Petrol rises from a blowtorch's tank to its burner through this pipe, which also carries the burner. Heights are from the top face of the tank's feed bushing.

- Bushing: Rp 1/4 thread, from 0 down to −9.7 mm, soft soldered into the tank.
- Burner: Rp 1/4 socket, its mouth at +40.5 mm, 11.2 mm of thread.
- A priming pan with a 14 mm bore slides over the pipe and fills the space from 0 to +24.5 mm.
- A brass dip tube, 8 mm outside, hangs from the lower end. A roll of gauze, 7.9 mm across, sits in the bore above it.
- The burner runs at about 350 °C. Little of that heat should reach the tank.
- A 40 N knock on the controls acts 133 mm from the pipe's axis.
- 3 bar, 6 at proof. 4,000 a year.

Heat decides the material. Over the 40.5 mm between sockets a 300 K difference drives about 36 W through mild steel and more than 80 W through brass. Steel is also strong and cheap. It is blackened against rust.

Thick-walled tube, 13.7 mm outside with an 8 mm bore, fits the pan and takes R 1/4 threads at both ends. Each end enters its socket by 9 mm, which gives a length of 58.5 mm. The threads wedge tight and seal with compound, with no gasket near the fire.

The lower end is bored to 8.1 mm for 12 mm to take the dip tube, with a gap for brazing. That is also the weakest place. The knock gives 40 x 133 = 5,320 N·mm, and the thread's root, 11.4 mm outside, has a section modulus of 110 mm³, so the stress is 48 MPa.

CAD program (CadQuery, mm):

```python
"""Feed pipe, upright, with z = 0 at its lower end, 9 mm below the bushing's top face.

FEED_Z and VEIN_Z are heights above the torch's foot.
"""

import cadquery as cq

PIPE_D = 13.157
SOLDER_GAP = 0.1
EDGE = 0.5
FEED_Z = 147
FEED_BUSH_H = 7
PIPE_OD = 13.7
PIPE_BORE = 8
PIPE_IN = 9
PIPE_END = 12
DIP_D = 8
DIP_SEAT = 12
VEIN_Z = 214.5
SOCKET_Z = -20
PIPE_Z = FEED_Z + FEED_BUSH_H - PIPE_IN
PIPE_L = VEIN_Z + SOCKET_Z + PIPE_IN - PIPE_Z

# Half section of one end (radius, height), with a 1 mm chamfer at the tip
end = [
    (PIPE_BORE / 2, 0),
    (PIPE_D / 2 - 1, 0),
    (PIPE_D / 2, 1),
    (PIPE_D / 2, PIPE_END),
    (PIPE_OD / 2, PIPE_END + EDGE),
]

pipe = (
    cq.Workplane("XZ")
    .polyline(end + [(r, PIPE_L - z) for r, z in end[::-1]])
    .close()
    .revolve(360, (0, 0, 0), (0, 1, 0))
)
dip_seat = cq.Workplane("XY").circle((DIP_D + SOLDER_GAP) / 2).extrude(DIP_SEAT)

result = pipe.cut(dip_seat)
```
